- An upright electrical plate stands between the front and rear rails of a plasma cleaner cabinet. This part holds one of its four corners.
- Datum: the rail's inner face, the flat side of a steel tube, 30 mm high with 2.5 mm corner radii.
- The plate stands at right angles to that face and begins 8 mm from it. Its 8 mm hole for M6 is 20 mm from the face, level with the rail's middle. The plate is 2 mm thick there.
- The plate is fitted from the side door. The vacuum chamber stands 14 mm behind its front half, so nobody can reach round the back there.
- Load: plate, devices and wiring weigh about 15 kg. A fitter may also push on one corner with 200 N, square to the plate.
- Dry air inside the cabinet. 240 a year.

The corner needs a thread that stands 20 mm off the rail and can be used from one side only. A small flat plate, welded by its end to the rail, is enough. It is laser-cut from S235 and tapped M6 in the middle.

It is 40 mm long, which puts the thread 20 mm out with as much metal beyond it. It is 25 mm high, the flat part of the rail's face between the corner radii, so the whole end meets flat steel for the weld.

The 6 mm thickness gives M6 six turns, one screw diameter. It also takes the fitter's push: 200 N at 20 mm, on a section of 25 x 6²/6 = 150 mm³, gives 27 MPa at the weld. The plate's weight acts along the 25 mm height, where the lug is much stiffer.

The part in OpenSCAD (millimetres):

```openscad
// Plate lug. Origin on the hole's axis, on the side away from the electrical plate.
// The rail's inner face is at x = -20, y runs along the rail's height, and the plate lies on z = 6.

$fn = 96;

RAIL_H = 30;
TUBE_R = 2.5;
LUG_L = 40;
PLATE_LUG_T = 6;
HOLE_D = 6;
eps = 0.01;

module drill(d, depth) {
    translate([0, 0, -eps])
        cylinder(d = d, h = depth + 2 * eps);
}

difference() {
    translate([-LUG_L / 2, -(RAIL_H - 2 * TUBE_R) / 2, 0])
        cube([LUG_L, RAIL_H - 2 * TUBE_R, PLATE_LUG_T]);
    drill(HOLE_D, PLATE_LUG_T);
}
```
